This is the grip of a jewelry box's handle, the part the hand closes on. Inside it run three layers of leather strap, 18 mm wide and 6 thick together, which carry the pull. They form an arch over the lid: a curve of 110 mm radius in the middle, then straight ends sloping down at 25°. The middle of the stack is 36.6 mm above the lid at the crown. Near each end the outer two part to loop round a metal bar, and they run parallel only within 78 mm of the handle's middle. An 80 mm hand needs 20 mm of finger room below the grip, and presses up with as much as 200 N. We make 20,000 a year, and the handle is sewn on the bench before it goes on the lid.

The straps carry the load, so the grip only has to bind them and be kind to the hand. I wrap them in 1 mm sheet leather, stretched round the arch and sewn shut. The seam runs along the rear edge, away from the palm and out of sight from the front.

Outside it is 24 mm wide and 8 high with 3 mm corners. Spread over an 80 mm hand, 200 N presses with 200 / (80 x 24) = 0.1 MPa. The hollow is 22 x 6 mm, as high as the three layers.

Its underside is 32.6 mm above the lid at the crown and still 24.8 mm at the edges of the hand, so the fingers fit.

It is 154 mm long and so ends 77 mm from the middle, just before the straps part; further out it would pinch the loops. The ends are trimmed upright instead of square to the slope.

The model, in CadQuery:

```python
"""Handle sleeve. A strip that is wrapped round strap and core, and sewn shut along the rear edge.

The handle runs along y, with its rear at +x. z = 0 is the middle of the bars, 5 mm above the lid.
"""

from math import cos, radians, sin, tan
import cadquery as cq

SKIN, PLY = 0.5, 1  # the seam's gap, and the sleeve leather
WIDTH = 305
ANCHOR_X = 86.5
SLEEVE_W = 24
HANDLE_T, LOOP_R, LOOP_X = 2, 3, ANCHOR_X + 1
SLOPE = 25
CROWN_R = 110
SLEEVE_H = 3 * HANDLE_T + 2 * PLY
SLEEVE_R = 3
SLEEVE_L = 154  # its ends are trimmed upright, not square to the slope
CORE_LINE = LOOP_R - HANDLE_T / 2
PAST = 20  # how far the seam's cut runs from the middle


def on_slope(along, across):
    """A point of the handle, from the middle of its loop: up the slope, and square to it."""
    slope = radians(SLOPE)
    return LOOP_X - along * cos(slope) + across * sin(slope), along * sin(slope) + across * cos(slope)


def arch(across, start):
    """A line from one end of the handle over the crown to the other."""
    slope = radians(SLOPE)
    y, z = on_slope(start, across)
    radius = CROWN_R + across - CORE_LINE
    crown_y = radius * sin(slope)  # where the slope runs into the crown
    crown_z = z + (y - crown_y) * tan(slope)
    return (
        cq.Workplane("YZ")
        .moveTo(y, z)
        .lineTo(crown_y, crown_z)
        .threePointArc((0, crown_z + radius * (1 - cos(slope))), (-crown_y, crown_z))
        .lineTo(-y, z)
        .wire()
    )


def section():
    """The workplane square to the handle at the start of its core line."""
    slope = radians(SLOPE)
    y, z = on_slope(0, CORE_LINE)
    return cq.Workplane(cq.Plane(origin=(0, y, z), xDir=(1, 0, 0), normal=(0, -cos(slope), sin(slope))))


def sleeve_form(grow=0):
    """The hollow round the three layers, with its corners rounded; grown by PLY, the outside."""
    profile = (
        cq.Sketch()
        .rect(SLEEVE_W - 2 * (PLY - grow), SLEEVE_H - 2 * (PLY - grow))
        .vertices()
        .fillet(SLEEVE_R - PLY + grow)
    )
    return section().placeSketch(profile).sweep(arch(CORE_LINE, 0))


seam = section().moveTo(PAST / 2, 0).rect(PAST, SKIN).sweep(arch(CORE_LINE, 0))  # the seam

sleeve = (
    sleeve_form(PLY)
    .cut(sleeve_form())
    .cut(seam)
    .intersect(cq.Workplane("XY").box(WIDTH, SLEEVE_L, WIDTH))
)

result = sleeve
```
